- Carries the winding that trips a breaker on leakage: 820 turns of 0.1 mm enamelled copper wire at mains voltage.
- It stands inside a steel yoke whose end plates are 15.4 mm apart. The yoke's back is 6.6 mm from the axis.
- A plastic tube of 6.9 mm diameter passes through on the axis, and goes in after the bobbin.
- The winding should fill no more than 0.6 of its space with copper, so that it can be wound fast.
- Pulse of 4 A for 20 ms at each trip; otherwise a few milliamperes.
- Flame-retardant, and steady in size in warm air.
- One for each of 200,000 breakers a year.

The copper measures 820 x 0.00785 = 6.4 mm², so at a fill of 0.6 the winding needs 10.7 mm². The bobbin gives 13.4 mm of length and 0.85 mm of depth, 11.4 mm², a fill of 0.57.

It is 15.2 mm long, which leaves 0.1 mm at each yoke plate. The bore is 7.0 mm at its narrow end and opens slightly by the draft of its core pin, so the tube slides in. The barrel is 8.8 mm outside, a wall of 0.75 to 0.9 mm. The flanges are 0.8 mm thick and 10.6 mm across; they stand just proud of the 10.5 mm winding and keep it 1.3 mm off the yoke's back.

Flame-retardant PBT insulates and hardly swells in damp air. The mould parts along the axis, since the flanges would lock in a mould drawn lengthwise, and a slide carries the core pin.

The part in OpenSCAD (millimetres):

```openscad
// Bobbin.

$fn = 96;

DRAFT = 0.55;
YOKE_LOW = 57;
YOKE_HIGH = 72.4;
TUBE_D = 6.9;
BOBBIN_D = 8.8;
WINDING_D = 10.5;
FLANGE_T = 0.8;
eps = 0.01;

bore = TUBE_D / 2 + 0.05;
flange = WINDING_D / 2 + 0.05;
length = YOKE_HIGH - YOKE_LOW - 0.1;
end = [[0, 0.1], [flange, 0.1], [flange, FLANGE_T + 0.1], [BOBBIN_D / 2, FLANGE_T + 0.2]];

// A round hole that narrows upward by its draft, and has its radius at true_at.
module drafted_bore(radius, low, high, true_at) {
    translate([0, 0, low])
        cylinder(h = high - low,
                 r1 = radius + (true_at - low) * tan(DRAFT),
                 r2 = radius + (true_at - high) * tan(DRAFT));
}

module bobbin() {
    difference() {
        // A round piece about z, from its half section in (radius, z).
        rotate_extrude()
            polygon(concat(end, [for (i = [len(end) - 1 : -1 : 0]) [end[i][0], length + 0.1 - end[i][1]]]));
        drafted_bore(bore, 0, length + eps, true_at = length);
    }
}

bobbin();
```
